- Carries push and pull between an air cylinder's piston and the plate that holds the tool. 5,000 a year.
- Datum: the outer end (z = 0), which butts on the plate's flat back. An M6 screw from the plate reaches 10.9 mm in.
- Piston: 8 mm hole, 8 mm long, front face at z = 44.5. An M6x16 flange bolt clamps it from behind, and an O-ring 7.5 x 1.5 inside it must seal on the rod.
- The rod slides in a 12 mm bush and a seal whose lips measure 11.4 mm free. It is fitted outer end first.
- Fully in, the plate is 6 mm from the cylinder and a wiper touches the rod from z = 5.8.
- The plate's screw is tightened there with 9 N m, which must be held on the rod.
- Loads: 3 kN along, 29 N sideways 10 mm ahead of z = 0.

It slides through a seal and a bronze bush, so it is 303 stainless, sawn from ground bar, turned at both ends and finish-ground to 11.96 mm for 0.04 mm of play.

The outer end tapers over 0.8 mm at 20 degrees to 11.4 mm, the free size of the seal's lips, and so opens them gently. Two flats, 10 mm apart and 4.5 mm long, take a 4 mm fork in the 6 mm gap. They end 1.3 mm before the wiper; a cone covers them at assembly. At this weakest loaded section 75 mm² surround the M6 thread: 40 MPa at 3 kN.

At the other end a 7.96 mm pilot carries the piston against a shoulder. It is 7.7 mm long, 0.3 mm short, so the bolt clamps the piston and not the rod. Tapping the pilot would leave a thin threaded wall. It is bored to 6.2 mm instead, and the bolt bites 8 mm into the full rod behind.

CAD program (CadQuery, mm):

```python
"""Piston rod. z = 0 is the nose."""

import math
import cadquery as cq

STROKE = 20
ROD_NOMINAL = 12
BODY_LENGTH = 65
CAP_LENGTH = 14
YOKE_GAP = 6  # between yoke and front cap, retracted
RUNNING_PLAY = 0.04  # comes off the rod and its pilot
M6 = (6, 1, 5)
DRILL_POINT = 140  # degrees
THREAD_MOUTH = 0.1  # chamfer in the rod's thin ends
TAP_ROOM = 3  # pitches of drilled hole beyond a blind thread
TAP_LEAD = 3  # pitches at a tap's tip that cut no full thread
SPIGOT_LENGTH = 3
CAP_OVERALL = CAP_LENGTH + SPIGOT_LENGTH
WELL_DEPTH = 3.5
WELL_FLOOR = CAP_OVERALL - WELL_DEPTH
DISC_THICKNESS, DISC_HOLE = 4, 8
DISC_EDGE = 0.2  # chamfer
BUFFER_HEIGHT = (BODY_LENGTH - STROKE) / 2 - WELL_FLOOR - DISC_THICKNESS
ROD_D = ROD_NOMINAL - RUNNING_PLAY
ROD_LENGTH = YOKE_GAP + STROKE + WELL_FLOOR + BUFFER_HEIGHT
ROD_PILOT_D = DISC_HOLE - RUNNING_PLAY
ROD_PILOT_LENGTH = 2 * DISC_THICKNESS - 0.3  # ends short of the screw's flange, so that it clamps the discs
ROD_LEAD, ROD_LEAD_ANGLE = 0.8, 20  # for the rod seal's lips
PILOT_BORE = 6.2  # the screw passes the thin pilot, and bites in the rod's full section
PILOT_LEAD, PILOT_LEAD_ANGLE = 0.5, 30  # for the piston's O-ring
ROD_FLATS, ROD_FLATS_LENGTH = 10, 4.5  # for a 10 mm fork, 4 thick; they stay outside the wiper
ROD_THREAD = 13  # tapped behind the pilot, for the piston screw
NOSE_THREAD = 12  # of full thread, past the yoke screw's tip
NOSE_TAPPED = NOSE_THREAD + TAP_LEAD * M6[1]


def tan(degrees):
    return math.tan(math.radians(degrees))


def point_length(d):
    """How far a drill's point runs beyond the full diameter."""
    return d / 2 / tan(DRILL_POINT / 2)


def drilled_depth(thread, depth):
    return depth + TAP_ROOM * thread[1]


def turned(points):
    """A solid of revolution about Z from its half section, given as (radius, z)."""
    return cq.Workplane("XZ").polyline(points).close().revolve(360, (0, 0), (0, 1))


def hole(steps, mouth=0.0, point=False):
    """The room of a stepped hole that runs from z = 0 along +Z; steps are (diameter, depth)."""
    first = steps[0][0] / 2
    points, z = [(0, 0)] + [(first + mouth, 0)] * bool(mouth), mouth
    for d, depth in steps:
        points += [(d / 2, z), (d / 2, depth)]
        z = depth
    return turned(points + [(0, z + point * point_length(steps[-1][0]))])


def blind_thread(thread, depth):
    return hole([(thread[0], depth), (thread[2], drilled_depth(thread, depth))], THREAD_MOUTH, point=True)


def from_behind(tool, z):
    return tool.rotate((0, 0, 0), (1, 0, 0), 180).translate((0, 0, z))


r, lead, pilot, end = ROD_D / 2, ROD_LEAD * tan(ROD_LEAD_ANGLE), ROD_PILOT_D / 2, ROD_LENGTH + ROD_PILOT_LENGTH
rod = turned([(0, 0), (r - lead, 0), (r, ROD_LEAD), (r, ROD_LENGTH - DISC_EDGE), (r - DISC_EDGE, ROD_LENGTH),
              (pilot, ROD_LENGTH), (pilot, end - PILOT_LEAD), (pilot - PILOT_LEAD * tan(PILOT_LEAD_ANGLE), end), (0, end)])
flats = cq.Workplane("XY").rarray(1, ROD_FLATS + r, 1, 2).rect(ROD_NOMINAL, r).extrude(ROD_FLATS_LENGTH)
thread = blind_thread(M6, ROD_THREAD)
pilot_bore = hole([(PILOT_BORE, ROD_PILOT_LENGTH)], THREAD_MOUTH)

result = (
    rod.cut(flats)
    .cut(blind_thread(M6, NOSE_TAPPED))
    .cut(from_behind(thread, ROD_LENGTH))
    .cut(from_behind(pilot_bore, end))
)
```
